- Shows the tail of a ball-caged quadcopter to pilots across a hall, so it must spread the light of an LED strip.
- Datum: the ball's centre, z up, tail toward −y.
- Strip: 112 mm long, 5 mm high, 1.7 mm thick over the LEDs. A socket 5 mm wide sits on its inner side, 31° to the right of the tail, with its mouth up.
- Upper support: two vertical M2 screws at x ±68.6, y −70.7. The faces above the part are at z −20.9.
- Lower support: a level cage strut along x. The middle of its 6.5 x 6.5 mm section is at y −93.8, z −58.0, and its rounded back faces outward, 31.7° below level.
- The part is lowered onto that strut from above, without tools.
- Knocks and 2 m falls; the cage flexes around it.
- 3,000 a year.

One piece has to diffuse light, flex with the cage and snap over a strut. Translucent TPU does all three, and injection moulding gives the curved shape.

The strip stands in a curved bar, 5 thick and 7.5 high, with an outer radius of 101. Its slot is 2 wide over a 1.5 floor, and a notch makes room for the socket. Tabs 2 mm thick reach to the two screws, so these hold the bar without extra fasteners.

A stem runs down from the middle to a fork, 13.6 across. The fork's bore follows the strut's section with 0.1 play. Its mouth opens downward and is 4 wide, so it must stretch by 3.7 to pass the strut, which is 7.7 wide from above because its section is tilted; a flare below leads it on. I expect it to pull off at about 8 N, which a hard knock can exceed. The screws then still hold the bar.

The stem widens toward the bar with 7 mm fillets, to spread the bending. The bar's flanks have 2° of draft and the stem's back has 3°, for the mould.

The part in CadQuery (millimetres):

```python
"""Tail light. A translucent bar for the light strip, with a stem whose fork snaps round the strut below.

The origin is on the ball's vertical axis, level with the bar's underside: 22.9 below the ball's centre.
"""

from math import atan, cos, degrees, radians, sin, tan
import cadquery as cq

PENTAGON_SIDE = 48
LEG_PAIR = 41  # two legs, from one pentagon to the next
STRUT_OUT, STRUT_IN = 2.5, 2.8  # outside and inside the strut's axis
RIM_ROUND = 0.9
DRAFT = 1
SOCKET_W = 6.5
SOCKET_OUT = 2.7
SOCKET_ROUND = 2.4
SOCKET_IN = 3.8
ICOSA_EDGE = 2 * PENTAGON_SIDE + LEG_PAIR
TILT = degrees(atan(2))  # between neighbouring pentagons of the cage
LEG_SLOPE = TILT / 2
SEAM_R = ICOSA_EDGE / 2 / tan(radians(LEG_SLOPE))
CORNER_R = PENTAGON_SIDE / 2 / sin(radians(36))
APOTHEM = CORNER_R * cos(radians(36))
RING_Z = (SEAM_R - CORNER_R * sin(radians(LEG_SLOPE))) / cos(radians(LEG_SLOPE))
CENTRE_Z = RING_Z + STRUT_OUT
BELT_Z = CENTRE_Z - RING_Z * cos(radians(TILT)) + APOTHEM * sin(radians(TILT))
FRAME_T = 3
TIP_R, TIP_SHIFT = 97.5, 14  # an upper screw: out from the ball's axis toward the nearest level strut, and along that strut
M2_CLEAR = 2.2
FLAP_T = 2
TAIL_R, TAIL_T, TAIL_H, TAIL_SWEEP, TAIL_DRAFT = 101, 5, 7.5, 39, 2
TAIL_TAB_T, TAIL_TAB_D = 2, 7
TAIL_Z = BELT_Z - FRAME_T / 2 - FLAP_T - TAIL_TAB_T  # underside of the bar
STEM_W, STEM_FOOT_W, STEM_FLARE = 8, 5.5, 7
STEM_DRAFT = 3  # of the stem's back, beside which the mould shuts
FORK_D = 13.6
FORK_PLAY, FORK_MOUTH, FORK_THROAT, FORK_FLARE = 0.1, 4, 4.4, 40
FORK_SINK = (SOCKET_IN - SOCKET_OUT) / 2  # from the legs' axis to the middle of their section
FORK_R = (SEAM_R - FORK_SINK) * cos(radians(LEG_SLOPE))
FORK_Z = CENTRE_Z - (SEAM_R - FORK_SINK) * sin(radians(LEG_SLOPE)) - TAIL_Z
STRIP_SLOT_W, STRIP_FLOOR, STRIP_SWEEP = 2, 1.5, 33
STRIP_R = TAIL_R - TAIL_T / 2
STRIP_SOCKET_AT = 31

ORIGIN, X_AXIS, Y_AXIS, Z_AXIS = (0, 0, 0), (1, 0, 0), (0, 1, 0), (0, 0, 1)


def polar(r, angle):
    return r * cos(radians(angle)), r * sin(radians(angle))


CLIPS = [
    (cq.Location(ORIGIN, Z_AXIS, 90 + 72 * k) * cq.Location((TIP_R, side * TIP_SHIFT, 0))).toTuple()[0]
    for k, side in enumerate((0, -1, -1, 1, 1))
]


def stem_front():
    """The tail light's stem seen from behind."""
    bottom = FORK_Z - FORK_D / 2 - 1
    right = [(STEM_FOOT_W / 2, bottom), (STEM_W / 2, -STEM_FLARE / 3), (STEM_W / 2 + STEM_FLARE, 0)]
    left = [(-x, z) for x, z in reversed(right)]
    return cq.Sketch().polygon(right + left + right[:1]).vertices(">>Y[1]").fillet(STEM_FLARE).reset()


def stem_side():
    """The stem and its fork in a plane through the ball's axis: radius, height."""
    back, fork = TAIL_R - TAIL_T, FORK_D / 2
    return (
        cq.Sketch()
        .polygon([
            (back, 0),
            (back + FORK_Z * tan(radians(STEM_DRAFT)), FORK_Z),
            (FORK_R + fork, FORK_Z),
            (TAIL_R, 0),
            (back, 0),
        ])
        .push([(FORK_R, FORK_Z)])
        .circle(fork)
        .reset()
        .clean()
    )


def strip_slot(top):
    lean = top * tan(radians(TAIL_DRAFT / 2))
    return (
        cq.Workplane("XZ", origin=(STRIP_R, 0, STRIP_FLOOR))
        .polyline([
            (-STRIP_SLOT_W / 2, 0),
            (STRIP_SLOT_W / 2, 0),
            (STRIP_SLOT_W / 2 + lean, top),
            (-STRIP_SLOT_W / 2 - lean, top),
        ])
        .close()
        .revolve(2 * STRIP_SWEEP + 6, (-STRIP_R, 0), (-STRIP_R, 1))
        .rotate(ORIGIN, Z_AXIS, -90 - STRIP_SWEEP - 3)
    )


def fork_bore():
    """The lower strut, with play, that the fork closes round."""
    lean = tan(radians(1.5 * DRAFT))
    low, top = -SOCKET_IN, SOCKET_OUT
    return (
        cq.Workplane("YZ")
        .polyline([(s * (SOCKET_W / 2 - lean * (z + STRUT_IN)), z) for s, z in ((-1, low), (1, low), (1, top), (-1, top))])
        .close()
        .offset2D(FORK_PLAY, "intersection")
        .extrude(STEM_W, both=True)
        .edges("|X and <Z")
        .fillet(RIM_ROUND + FORK_PLAY)
        .edges("|X and >Z")
        .fillet(SOCKET_ROUND + FORK_PLAY)
        .translate((0, 0, FORK_SINK))
        .rotate(ORIGIN, X_AXIS, 90 + LEG_SLOPE)
        .translate((0, -FORK_R, FORK_Z))
    )


def bar_between(a, b, width, thickness):
    a, b = cq.Vector(*a), cq.Vector(*b)
    plane = cq.Plane(origin=(a + b) * 0.5, xDir=b - a, normal=Z_AXIS)
    return cq.Workplane(plane).rect((b - a).Length, width).extrude(thickness)


lean, fork = TAIL_H * tan(radians(TAIL_DRAFT)), FORK_D / 2
half, flare = FORK_MOUTH / 2, fork * tan(radians(FORK_FLARE))
mouth = (
    cq.Workplane("YZ", origin=(0, -FORK_R, FORK_Z))
    .polyline([
        (-half, 0),
        (half, 0),
        (half, -FORK_THROAT),
        (half + flare, -FORK_THROAT - fork),
        (-half - flare, -FORK_THROAT - fork),
        (-half, -FORK_THROAT),
    ])
    .close()
    .extrude(STEM_W, both=True)
)
stem = (
    cq.Workplane("XZ")
    .placeSketch(stem_side())
    .revolve(30, (0, 0), (0, 1))
    .rotate(ORIGIN, Z_AXIS, -105)
    .intersect(cq.Workplane("XZ").placeSketch(stem_front()).extrude(TAIL_R + 1))
    .cut(fork_bore())
    .cut(mouth)
)

bar = (
    cq.Sketch()
    .polygon([
        (TAIL_R - TAIL_T, 0),
        (TAIL_R, 0),
        (TAIL_R - lean, TAIL_H),
        (TAIL_R - TAIL_T + lean, TAIL_H),
        (TAIL_R - TAIL_T, 0),
    ])
    .vertices(">Y")
    .fillet(0.6)
    .reset()
)
holder = (
    cq.Workplane("XZ")
    .placeSketch(bar)
    .revolve(2 * TAIL_SWEEP, (0, 0), (0, 1))
    .rotate(ORIGIN, Z_AXIS, -90 - TAIL_SWEEP)
)
for side in (-1, 1):
    holder = holder.cut(
        cq.Workplane("XY")
        .box(2 * TAIL_H, 2 * TAIL_T, 3 * TAIL_H, centered=(False, True, False))
        .rotate(ORIGIN, Y_AXIS, -35)
        .rotate(ORIGIN, Z_AXIS, side * TAIL_SWEEP + 90 - 90 * side)
        .translate((*polar(STRIP_R, side * TAIL_SWEEP - 90), TAIL_TAB_T))
    )
for side, clip in ((-1, CLIPS[2]), (1, CLIPS[3])):
    tab = bar_between(polar(STRIP_R, side * (TAIL_SWEEP - 1) - 90), clip, TAIL_T - 0.6, TAIL_TAB_T)
    tab = tab.union(cq.Workplane("XY", origin=clip).circle(TAIL_TAB_D / 2).extrude(TAIL_TAB_T))
    holder = holder.union(tab)

# a notch for the strip's socket
notch = (
    cq.Workplane("XY", origin=(TAIL_R - TAIL_T, 0, STRIP_FLOOR))
    .rect(TAIL_T - 1, 5.6)
    .extrude(TAIL_H, taper=-DRAFT)
    .rotate(ORIGIN, Z_AXIS, STRIP_SOCKET_AT - 90)
)
screws = cq.Workplane("XY").pushPoints([CLIPS[2], CLIPS[3]]).circle(M2_CLEAR / 2).extrude(TAIL_H)
holder = holder.union(stem).cut(strip_slot(TAIL_H)).cut(notch).cut(screws)

result = holder
```
